Between a circle of springs and the rear bearings of a grinding spindle, a ring must turn twelve separate pushes into one even load. Each spring is 5 mm outside, stands on a 47.5 mm circle and pushes with 40 N. The ring slides with the bearing in a 55.015 mm bore, up to 1 mm each way as the shaft warms, and must never jam. From the bearing's face, the fixed spring holder begins 13 mm away. The bearing's outer ring is 55 mm outside and 46 mm inside; its 38 mm inner ring lies flush and turns at 22,000 rpm with a shaft of the same diameter. Production is 200 a year.

A thin washer could tilt and wedge in the bore, so the ring uses the available length: 12 mm, which leaves 1 mm of travel to the spring holder. With a 54.95 mm outside, its play is 0.065 mm, and about 11 mm of guided length keeps the tilt small. Both outer edges are chamfered 0.5 mm so that they do not dig in.

The spring side is a plain flat face from the 40 mm bore outward, wide enough for the whole spring ends. On the bearing side the face is relieved 1 mm deep inside 47 mm diameter. Only the rim pushes on the outer ring, and the turning inner ring stays free. The bore clears the shaft by 1 mm.

100Cr6 tube is turned and parted, then hardened so that the springs and the small sliding movements do not mark it. Grinding makes the faces parallel, for even load, and finishes the outside.

The part in build123d (millimetres):

```python
"""Thrust ring. The springs push on the face at z = 0; the rim at z = 12 lies on the bearing's face."""

from build123d import *

EDGE = 0.5  # chamfer on edges that are handled
BEARING_D = 55
RING_D, RIM_BORE, RIM_H = BEARING_D - 0.05, 47, 1
THRUST_L = 12
SPRING_RING_BORE = 40


def section(*corners):
    """Half section through the axis, from (diameter, z) corners."""
    with BuildSketch(Plane.XZ, mode=Mode.PRIVATE) as half:
        Polygon(*[(d / 2, z) for d, z in corners], align=None)
    return half.sketch


def band(outer, inner, z0, z1):
    """Half section of a ring or a groove."""
    return section((inner, z0), (outer, z0), (outer, z1), (inner, z1))


def rims(piece, *corners):
    """The circular edges at (diameter, z) corners."""
    circles = piece.edges().filter_by(GeomType.CIRCLE)
    return [e for e in circles for d, z in corners if abs(2 * e.radius - d) < 1e-3 and (e.arc_center - Vector(0, 0, z)).length < 1e-3]


with BuildPart() as ring:
    revolve(band(RING_D, SPRING_RING_BORE, 0, THRUST_L), Axis.Z)
    revolve(band(RIM_BORE, 0, THRUST_L - RIM_H, THRUST_L), Axis.Z, mode=Mode.SUBTRACT)
    chamfer(rims(ring, (RING_D, 0), (RING_D, THRUST_L)), EDGE)

result = ring.part
```
